Front shell of a glazed cabinet door, 300 a year. Origin: window centre, outer face; x right, y up.

- Space: x ±197.3, y -323.3 to 357; a sealing sheet lies 25.4 mm behind.
- Window gasket grips a 321 × 563 mm opening, corners R24.5.
- Inner frame: M4 screws at (±168, ±289); M3 edge screws at y ±96, 12 mm deep.
- Hinges, right: leaves 33 mm high, centred at y -182.5 and 239.5, enter 3.5 mm. Behind each, a 12.7 mm square bar, 165 mm long, is welded to the leaf and the shell and runs to the bottom or top flange.
- Handle: M4 at x -183, y 43.5 and -63.5.
- Header, y 326: display window 66 × 31 mm at x 0, 4.2 mm standoffs at ±40; 16 mm buttons at x 135 and 161.
- Edges, 11 mm deep: 8 mm switch, left, y 308; 8 mm elbow, right, y 145, for a 4 mm cable with its plug already on.

Worst load: 50 N at the handle against the hinge stop. Wiped with alcohol.

The shell has to be stiff round a large window and hide its wiring. It is a pan of 1.21 mm 304, 389.6 × 676 mm, with 19 mm flanges on all sides. That leaves 2.5 mm to the posts and about 2 mm above and below, and keeps the flanges 6.4 mm off the sealing sheet.

Beside the window only 34 mm of face remain, so the flange gives each upright its depth. The 50 N at the handle makes 19 N m at the hinges. The leaves are let into notches 3.5 mm deep and 33.4 mm high, which places them for welding. The notches cut the flange right through, and the sheet alone would bend there. The welded bars bridge the cuts and lead the torque into the top and bottom flanges.

The elbow's hole is open to the flange's rear edge by a 4 mm slot. A cable with its plug fitted can be laid in sideways; a closed hole would need the plug removed.

M4 holes are 4.8 mm and M3 holes 3.6 mm, to take up folding errors. Everything is cut by laser in the flat, then folded to one inside radius of 1.6 mm.

CAD program (CadQuery, mm):

```python
"""Lower door."""

import cadquery as cq

T, BEND_R = 1.21, 1.6  # 18 gauge sheet and its inside bend radius
FOLD = T + BEND_R
TUBE = 25.4
PITCH = 420
DOOR_GAP, DOOR_D, DOOR_TOP, DOOR_BOTTOMS = 2.5, 19, 355, (-321, -303)
DOOR_W = PITCH - TUBE - 2 * DOOR_GAP
WINDOW = (344, 586, 36)  # outside of the window gasket
SKIN_IN = 11.5  # from there in to the edge of the opening
DOOR_SCREWS = [(x, y) for x in (-168, 168) for y in (289, -289)]  # M4, to the inner frame
TIE_HOLE = 3.6
TIE_Y = 12
TIE_ZS = (-96, 96)
PULL_L = 118
PULL_BAR = 11
PULL_AT = (-183, -10)
PULL_HOLES = [side * (PULL_L - PULL_BAR) / 2 for side in (-1, 1)]
HINGE_ZS = (-208, 214)
LEAF_IN, LEAF_Z, LEAF_H = 3.5, 9, 33  # the door's leaf is let into its edge
HEADER_Y, BUTTON_XS, BUTTON_D = 326, (135, 161), 16
DIGIT_CUT = (66, 31)
DISPLAY_HOLES = (-40, 40)
STANDOFF_D = 4.2
LEAD_D, LEAD_HOLE, LEAD_Y, LEAD_Z = 4, 8, 11, 145  # the cable leaves the door's edge by an elbow
REED_Z = 308


def rounded_bar(length, width, depth, bottom, radius):
    """A bar along x that stands on z = bottom, its two long top edges rounded."""
    return (
        cq.Workplane("XY", origin=(0, 0, bottom))
        .box(length, width, depth, centered=(True, True, False))
        .edges("|X and >Z")
        .fillet(radius)
    )


def channel(length, width, depth):
    outside = rounded_bar(length, width, depth, -depth, FOLD)
    return outside.cut(rounded_bar(length, width - 2 * T, depth - T, -depth, BEND_R))


def pan(w, h, depth):
    """Four flanges."""
    sides = channel(h - 2 * FOLD, w, depth).rotate((0, 0, 0), (0, 0, 1), 90)
    return channel(w - 2 * FOLD, h, depth).union(sides)


def rounded_cut(w, h, r, y=0):
    return cq.Workplane("XY", origin=(0, y, 0)).rect(w, h).extrude(-T).edges("|Z").fillet(r)


def round_cuts(points, d):
    return cq.Workplane("XY").pushPoints(points).circle(d / 2).extrude(-T)


bottom = DOOR_BOTTOMS[0]

leaf = pan(DOOR_W, DOOR_TOP - bottom, DOOR_D).translate((0, (DOOR_TOP + bottom) / 2, 0))

w, h, r = WINDOW
leaf = (
    leaf.cut(rounded_cut(w - 2 * SKIN_IN, h - 2 * SKIN_IN, r - SKIN_IN))
    .cut(rounded_cut(*DIGIT_CUT, 1, y=HEADER_Y))
    .cut(round_cuts([(x, HEADER_Y) for x in DISPLAY_HOLES], STANDOFF_D))
    .cut(round_cuts([(x, HEADER_Y) for x in BUTTON_XS], BUTTON_D + 0.3))
    .cut(round_cuts(DOOR_SCREWS + [(PULL_AT[0], PULL_AT[1] + y) for y in PULL_HOLES], 4.8))
)

hinges = (
    cq.Workplane("XY")
    .pushPoints([(DOOR_W / 2, z + LEAF_Z + LEAF_H / 2) for z in HINGE_ZS])
    .rect(2 * LEAF_IN, LEAF_H + 0.4)
    .extrude(-DOOR_D)
)
lead_hole = cq.Workplane("YZ").center(LEAD_Z, -LEAD_Y).circle(LEAD_HOLE / 2).extrude(DOOR_W)
reed_hole = cq.Workplane("YZ").center(REED_Z, -LEAD_Y).circle(LEAD_HOLE / 2).extrude(-DOOR_W)
# the ready-made cable is laid in sideways
lead_slot = (
    cq.Workplane("XY", origin=(DOOR_W / 2, LEAD_Z, -LEAD_Y))
    .rect(4 * T, LEAD_D)
    .extrude(-DOOR_D)
)
tie_holes = (
    cq.Workplane("YZ")
    .pushPoints([(y, -TIE_Y) for y in TIE_ZS])
    .circle(TIE_HOLE / 2)
    .extrude(DOOR_W, both=True)
)

result = leaf.cut(hinges).cut(lead_hole).cut(reed_hole).cut(lead_slot).cut(tie_holes)
```
